Seven keyed gears in each robot are held on their shaft ends by a washer and an M8 button-head screw. One washer should suit them all: 10,500 a year.

The shafts are 20, 24 and 35 mm in diameter. Each ends 1 mm short of the face that the washer presses on, so that the gear is clamped and not the shaft. The bores have a 0.5 mm chamfer at this face. On most gears this face lies in a round recess 46 mm across and 4 mm deep or more. On the smallest it is open, and a neighbouring gear's teeth pass 23 mm from the shaft's axis.

The gears have straight teeth and give no thrust. Holding 1 kN along the shaft is enough. The washers run in grease.

Over ten thousand identical discs a year suit a press tool: the hole is pierced and the disc blanked in one stroke from 4 mm S235 strip.

The diameter lies between two limits. It must bear on the hub round a 35 mm bore, and stay inside the 46 mm recess and clear of the passing teeth. At 42 mm it has 3 mm of bearing round the largest bore and its chamfer, except at the keyway, and 2 mm of room outside. The hole is 9 mm, the usual clearance for M8.

The 4 mm thickness just fills the shallowest recess. On the largest bore the washer bridges 36 mm; 1 kN then gives roughly 140 MPa at the edge of the hole. The full preload of an M8 screw would dish it, so the screw is tightened lightly and secured with threadlocker.

The model, in FreeCAD:

```python
"""End washer."""

import FreeCAD as App
import Part
from FreeCAD import Vector

END_WASHER = (42, 9, 4)


def disc(r, u=0, v=0):
    return Part.Face(Part.Wire(Part.makeCircle(r, Vector(u, v, 0))))


def pierced(shape, holes):
    """A flat blank less its round holes (u, v, d)."""
    return shape.cut([disc(d / 2, u, v) for u, v, d in holes]).Faces[0]


outside, hole, thick = END_WASHER

result = pierced(disc(outside / 2), [(0, 0, hole)]).extrude(Vector(0, 0, thick))
Part.show(result)
```
